You have the outer half of a toy robot's right shin; 200,000 a year. Origin: knee axis, at the seam with the inner half; z outward.

- Thigh: a 6.6 journal on the knee axis, drafted 0.6°, thinner outward. Its slot leaves z −3 to 5.6. The thigh's underside is 6.5 below the axis at the slot; behind the slot it is 10.6 below and falls 1 in 10 backward.
- Foot: ankle axis 8.5 behind, 77 below. The foot's side walls have 8.5 holes at z ±15.4, widening 0.6° outward, and end at ±18.5. It tilts about 5.5°.
- Inner half: screw towers with 4.3 sockets at (8.2 ahead, 67.4 below), (6 behind, 52), (34.6 behind, 29.4), (0, 13.4) and on the ankle axis.
- A strut 4 wide runs down inside, about 25 behind the knee.
- Knee guard: a 3 mm peg, 26 behind and 18 below, from z 18 in.

Worst load: 10 N sideways at the floor, 116 below the knee.

The narrow knee is the critical place. There the shin shrinks to a tongue 11.2 mm wide; my half is 5.4 mm thick and fills the thigh's slot to within 0.2 mm. With a 2.8 mm inner half it makes 8.2 mm. At the tongue's screw, 103 mm above the floor, 10 N gives 1.03 N m on (11.2 − 5.5) × 8.2²/6 = 64 mm³, or 16 MPa, which ABS takes. Two gussets and a bulkhead below carry it into the shell.

The tongue's hole has the journal's own draft, so the 0.18 mm of play is the same along its length.

At the ankle, a boss outside the foot's wall carries a journal that runs in to the seam, 8.0 mm there and 8.3 at the foot's hole. A screw ties it to the inner half.

The rest is a hollow red injection moulding with room for the strut. Posts with 4.1 mm spigots enter the inner half's towers. Calf, cuff and nozzle are drafted, so no slides are needed.

The model, in CadQuery:

```python
"""Right outer shin. x runs backward and y up, with the knee axis at (-19, 116) and the seam at z = 0.
It is drawn as the left one, z outward, and mirrored at the end: the finished part's outside faces -z."""

import math
import cadquery as cq

WALL, DRAFT, PIN_DRAFT, CROWN = 1.6, 1.0, 0.6, 55.0  # ribs and bosses hang from the height CROWN
GLUE_HOLE = 3.1
LEAD_IN = 0.3
SPIGOT_LENGTH, PILOT_DEPTH = 1.0, 8.0
SCREW_26 = dict(pilot=2.1, spigot=4.1, post=5.2, tower=8.0)


def rect(x0, x1, y0, y1):
    return [(x0, y0), (x1, y0), (x1, y1), (x0, y1)]


def falling(points):
    """An outline at the knee's collar, which falls 1 in 10 toward the back."""
    return [(x, y - max(x + 24, 0) / 10) for x, y in points]


def stroke(a, b, width):
    """A bar of that width from a to b."""
    a, b = complex(*a), complex(*b)
    side = 1j * (b - a) / abs(b - a) * width / 2
    return [(p.real, p.imag) for p in (a - side, b - side, b + side, a + side)]


KNEE = (-19, 116)
ANKLE = (-10.5, 39)
JOURNAL_PLAY = 0.18  # at knee and ankle, where hole and journal have the same draft
THIGH_X = 32.0
SHIN_X = 35.0
KNEE_JOURNAL = 6.6
KNEE_EYE_D = 11.4
TONGUE_TOP = 5.4
TONGUE_GUSSETS, TONGUE_SCREW = [(-24.2, -22.2, 107.2, 8.4), (-15.8, -13.6, 106.4, 12.0)], (-19, 102.6)
SHIN_BULKHEAD = rect(-15.2, -13.6, 76, 99)
COLUMN, COLUMN_CROWN, COLUMN_Z = rect(-25, 12, 50, 98.4), rect(-16, 5, 51.5, 95.5), 15.8
CALF = [(0, [(-13, 97.4), (19.5, 94.1), (23, 86.5), (22.5, 71.5), (10, 69), (-13, 65.5)]),
        (15, [(-12.7, 97.1), (19.2, 93.9), (22.6, 86.5), (22.1, 71.9), (9.8, 69.6), (-12.7, 66)]),
        (21, [(-12.5, 95.9), (17, 93.3), (20, 86.5), (19.5, 73.4), (9, 73.8), (-12.5, 73.4)]),
        (23.2, [(-12, 91), (13, 89.4), (16, 86), (15.5, 77.4), (8, 77.4), (-12, 77.4)])]
CALF_VENTS = [(73.4, 18.6), (75.9, 20.2), (78.4, 20.6), (80.9, 20.6), (83.4, 20.6), (85.9, 20.6), (88.4, 20.2)]
CALF_GRILLE = [(13, rect(-13.2, -11, 67.4, 91.2)), (21.3, rect(-12.95, -11, 74.8, 90.4))]
CUFF = [(-25.6, 60), (12.6, 58), (15.5, 41), (-34, 42.5), (-32, 53), (-27.8, 55)]
CUFF_LEVELS = [(0, CUFF), (13, CUFF, 0.5), (18.4, [(-23.4, 55.6), (11.2, 54.4), (14.2, 41.7), (-32.2, 43.1), (-30.4, 51.4), (-26.4, 53)]),
               (23.6, [(-18, 48.6), (8, 47), (11, 42.1), (-27, 43.4), (-25.6, 47.2), (-22, 48)])]
SHIN_NECK, SHIN_NECK_Z, ARMOUR_PEG = falling(rect(-12, 19, 95, 103.6)), 18.0, (7, 97.9)
SHIN_SPUR = [(16, 83), (24, 83), (26.8, 75.5, 10), (24.5, 64.5), (5, 64.5), (5, 74)]
SHIN_NOZZLE = cq.Plane(origin=(16, 67, 0), xDir=(0, 0, -1), normal=(-1, -0.3, 0)), 14.2, 14.5
SPUR_PLATE, NOZZLE_RINGS = stroke((25.9, 72), (24.9, 67), 1.4), (7.6, 11)
SHIN_SCREWS, ANKLE_BOSS_D, ANKLE_BOSS_Z = [(-27.2, 48.6, -34, 53), (-13, 64), (15.6, 86.6, 26, 86.6)], 15.0, (19.1, 27.5)


def outline(points, z=0.0, inset=0.0, r=0.0, least=0.3):
    """A closed wire at height z, moved in by inset, with its corners rounded."""
    if sum(a[0] * b[1] - a[1] * b[0] for a, b in zip(points, [*points[1:], points[0]])) < 0:
        points = points[::-1]
    at, n = [complex(*p[:2]) for p in points], len(points)
    way = [(b - a) / abs(b - a) for a, b in zip(at, [*at[1:], at[0]])]
    turn = [math.atan2(t.imag, t.real) for t in (way[k] / way[k - 1] for k in range(n))]
    at = [at[k] + 1j * way[k - 1] * complex(inset, inset * math.tan(turn[k] / 2)) for k in range(n)]
    radii = [p[2] if len(p) > 2 else r for p in points]
    reach = [q and max(q - inset * math.copysign(1, t), least) * math.tan(abs(t) / 2) for q, t in zip(radii, turn)]
    fit = [min(1, 0.9 * abs(at[(k + 1) % n] - at[k]) / (reach[k] + reach[(k + 1) % n] or 1e-9)) for k in range(n)]
    reach = [reach[k] * min(fit[k - 1], fit[k]) for k in range(n)]
    edges, space = [], lambda p: cq.Vector(p.real, p.imag, z)
    for k in range(n):
        enter, leave, onward = at[k] - way[k - 1] * reach[k], at[k] + way[k] * reach[k], (k + 1) % n
        if reach[k]:
            edges.append(cq.Edge.makeTangentArc(space(enter), cq.Vector(way[k - 1].real, way[k - 1].imag, 0), space(leave)))
        edges.append(cq.Edge.makeLine(space(leave), space(at[onward] - way[k] * reach[onward])))
    return cq.Wire.assembleEdges(edges)


def taper(height, draft=DRAFT):
    return abs(height) * math.tan(math.radians(draft))


def eased(solid, edge):
    """Rounds the edges of the top face."""
    return cq.Workplane(obj=solid).faces(">Z").edges().fillet(edge).val() if edge else solid


def pad(points, z0, z1, r=0.0, edge=0.0, draft=DRAFT, inset=0.0):
    """A drafted block that narrows from z0 to z1, where its edge is rounded."""
    wires = [outline(points, z0, inset, r), outline(points, z1, inset + taper(z1 - z0, draft), r, edge + 0.2)]
    return eased(cq.Solid.makeLoft(wires, True), edge)


def tiers(levels, wall=0.0, r=2.0):
    """A faceted body through levels; with wall, the room inside it, open below."""
    return cq.Solid.makeLoft([outline(points, z - wall, wall + sum(inset), r, 0.2) for z, points, *inset in levels], True)


def dome(base, top, z0, z1, wall=0.0, r=3.0, n=2.4):
    """A smooth body from the outline base to the flat top; n: 2 is elliptical, 4 full. With wall, the room inside it."""
    wires, last, low = [], math.radians(84), z0 - wall / 2
    for angle in (last * k / 8 for k in range(9)):
        spoke = (math.cos(angle) ** n + math.sin(angle) ** n) ** (-1 / n)
        rise = min(spoke * math.sin(angle), 1)
        shrink = 0.9 * (1 - spoke * math.cos(angle)) / (1 - math.cos(last)) + 0.1 * rise
        points = [tuple(a + (b - a) * shrink for a, b in zip((*p, r)[:3], (*q, r)[:3])) for p, q in zip(base, top)]
        wires.append(outline(points, low + (z1 - wall - low) * rise, wall * (1 - 0.6 * shrink)))
    return cq.Solid.makeLoft(wires)


def peg(x, y, d, z0, z1, edge=0.0, draft=PIN_DRAFT):
    """A round pin or hole, d across at z0, that narrows toward z1."""
    seat = cq.Plane(origin=(x, y, z0), xDir=(1, 0, 0), normal=(0, 0, z1 - z0))
    cone = cq.Solid.makeCone(d / 2, d / 2 - taper(z1 - z0, draft), abs(z1 - z0))
    return eased(cone.moved(seat.location), edge)


def pin(x, y, d, z0, z1):
    return cq.Solid.makeCylinder(d / 2, z1 - z0, cq.Vector(x, y, z0))


def rib(points, r=0.0):
    """A rib that hangs from a shell's crown and has this outline at the seam; it is taken out of the shell's room."""
    return pad(points, CROWN, -3, r, inset=-taper(CROWN, PIN_DRAFT), draft=PIN_DRAFT)


def boss(place, d):
    """A round boss that hangs from the crown to the seam; a place (x, y, x, y) ties it to the wall at the second point."""
    if len(place) == 2:
        return peg(*place, d + 2 * taper(CROWN, PIN_DRAFT), CROWN, -3)
    a, b = complex(*place[:2]), complex(*place[2:])
    a += (a - b) / abs(a - b) * d / 2
    return rib(stroke((a.real, a.imag), place[2:], d), 0.45 * d)


def hole(x, y, d, z0, z1):
    """A cored hole, d across at its mouth z0."""
    return peg(x, y, d, z0 - math.copysign(0.5, z1 - z0), z1)


def nozzle(wall):
    """The spur's nozzle, turned about its own axis; with wall, the room inside it."""
    plane, d, length = SHIN_NOZZLE
    rings = [(d / 2 - deep, v + step) for v in NOZZLE_RINGS for deep, step in ((0, -0.5), (0.45, 0), (0, 0.5))]
    profile = [(0, -2 * wall), (d / 2 - wall, 0.5 - 2 * wall), *([] if wall else rings),
               (d / 2 - wall, length - wall - 0.5, 0.6), (0, length - wall)]
    return cq.Workplane(plane).add(outline(profile).moved(plane.location)).toPending().revolve(360, (0, 0), (0, 1))


def knee_eye(z):
    """The size of the tongue's hole at z, outward from the shin's seam."""
    return KNEE_JOURNAL + JOURNAL_PLAY - 2 * taper(SHIN_X - THIGH_X + z, PIN_DRAFT)


def bodies(*solids):
    """Several solids on one stack."""
    return cq.Workplane().newObject(solids)


x, y = KNEE
screws = [*(place[:2] for place in SHIN_SCREWS), TONGUE_SCREW, ANKLE]

room = (
    cq.Workplane()
    .union(bodies(
        dome(COLUMN, COLUMN_CROWN, 0, COLUMN_Z, WALL, n=2.8),
        tiers(CALF, WALL),
        tiers(CUFF_LEVELS, WALL, 1.2),
        tiers(CUFF_LEVELS, WALL, 1.2).moved(cq.Location((0, -2.6, 0))),
        pad(SHIN_SPUR, -1, 7.5 - WALL, 1, inset=WALL),
        nozzle(WALL).val(),
        pad(rect(-10.4, 17.4, 90.6, 110), -1, SHIN_NECK_Z - WALL + 0.2, 1),
        pad(rect(-14, 0, 98.6, 110), -1, SHIN_NECK_Z - WALL + 0.1),
    ))
    .cut(bodies(*(boss(place, SCREW_26["post"]) for place in SHIN_SCREWS), rib(SHIN_BULKHEAD)))
)

# What lies above the parting plane
upper_nozzle = nozzle(0).intersect(cq.Workplane(origin=(16, 60, 0)).box(60, 60, 30, centered=(True, True, False)))

# Column, calf, cuff, spur and the ankle's boss
shell = (
    cq.Workplane()
    .union(bodies(
        dome(COLUMN, COLUMN_CROWN, 0, COLUMN_Z, n=2.8),
        tiers(CALF),
        tiers(CUFF_LEVELS, r=1.2),
        pad(SHIN_NECK, 0, SHIN_NECK_Z, 1),
    ))
    .union(bodies(
        pad(SHIN_SPUR, 0, 7.5, 1, 0.6),
        upper_nozzle.val(),
        pad(rect(-26.3, -22, 57, 86), 0, 5.2, 0.4, draft=3),
        pad(stroke((-32.2, 53), (-34, 43.6), 1.4), 0, 1.4, 0.3, draft=4),
    ))
    .union(bodies(
        pad(SPUR_PLATE, 0, 5.6, 0.3, draft=2),
        *(pad(rect(-25.1, -20, v, v + 11), 0, 10.4, 0.4, draft=6) for v in (61.5, 73.5)),
    ))
    .union(bodies(
        tiers(CALF_GRILLE, r=0),
        *(pad(rect(-13.7, -11.4, v, v + 1.5), 12, high, 0.4, draft=1) for v, high in CALF_VENTS),
    ))
    .union(bodies(peg(*ANKLE, ANKLE_BOSS_D, *ANKLE_BOSS_Z, 1, DRAFT)))
    .cut(room)
)

# The knee's tongue with its gussets, and the ankle's tower
shell = (
    shell
    .union(bodies(
        pad([(-24.4, 97.4), (-13.2, 97.4), (x + KNEE_EYE_D / 2, y + KNEE_EYE_D / 2, 5.4),
             (x - KNEE_EYE_D / 2 + 0.2, y + KNEE_EYE_D / 2, 5.4)], 0, TONGUE_TOP, draft=0.7),
        peg(*ANKLE, SCREW_26["tower"] + 2 * taper(22.5, PIN_DRAFT), 22.5, 0),
    ))
    .union(bodies(*(
        tiers([(TONGUE_TOP - 0.5, rect(a, b, 97.3, top)), (reach, rect(a + 0.1, b - 0.1, 97.4, 99))], r=0)
        for a, b, top, reach in TONGUE_GUSSETS
    )))
    .cut(bodies(pin(*ARMOUR_PEG, GLUE_HOLE, 15, 22)))
)

# The ends of the posts, which enter the towers and so locate the halves
spigots = (
    cq.Workplane(origin=(0, 0, 0.5))
    .pushPoints(screws)
    .circle(SCREW_26["spigot"] / 2)
    .extrude(-(0.5 + SPIGOT_LENGTH))
    .faces("<Z")
    .chamfer(LEAD_IN)
)

shape = shell.union(spigots).cut(bodies(
    *(hole(*place, SCREW_26["pilot"] + 0.05, -SPIGOT_LENGTH, PILOT_DEPTH - SPIGOT_LENGTH) for place in screws),
    hole(*ANKLE, 5.6, ANKLE_BOSS_Z[1], 8.6),
    pin(*ANKLE, 9.6, ANKLE_BOSS_Z[1] - 0.8, 30),
    peg(*KNEE, knee_eye(-1), -1, TONGUE_TOP + 1),
))

result = shape.mirror("XY")
```
